- A peg on the underframe of a tipping hopper. A safety prop catches it and holds the hopper up while someone works below.
- It stands square on the outer face of a steel beam, 7.94 mm thick. The beam's lower edge is 21 mm below the peg's axis.
- The prop is a 12.7 mm plate with an open slot, 20.4 mm wide. Its middle plane is 12 mm from the beam's face.
- Load: 15 kN across the peg, in the prop's plane.
- The prop has some side play at its hinge and mustn't slip off the end.
- Mud; no maintenance. 500 a year.

This is a short cantilever, so diameter and lever are what count. The neck is 20 mm in diameter, to suit the slot, and 15 mm long, which leaves the 12.7 mm prop about 1 mm on each side.

The peg is turned from S235 bar and welded to the beam. A foot, 40 mm in diameter and 4.5 mm thick, does two things. It brings the neck's root to 7.5 mm from the load, so bending is 15,000 × 7.5 / 785 = 143 MPa. It also puts the weld on a ring twice the neck's diameter, which is about four times as strong in bending. The foot comes close to the beam's lower edge: below it only 1 mm of plate is left, and the weld is small there.

A head of 30 mm diameter, 4 mm thick, overlaps the slot by almost 5 mm on each side and keeps the prop on.

CAD program (OpenSCAD, mm):

```openscad
// Prop peg.

$fn = 96;

// [diameter, height]
peg = [20, 15];
peg_foot = [40, 4.5];
peg_head = [30, 4];

eps = 0.01;

union() {
    cylinder(d = peg_foot[0], h = peg_foot[1]);

    // The peg runs slightly into the foot and the head.
    translate([0, 0, peg_foot[1] - eps])
        cylinder(d = peg[0], h = peg[1] + 2 * eps);

    translate([0, 0, peg_foot[1] + peg[1]])
        cylinder(d = peg_head[0], h = peg_head[1]);
}
```
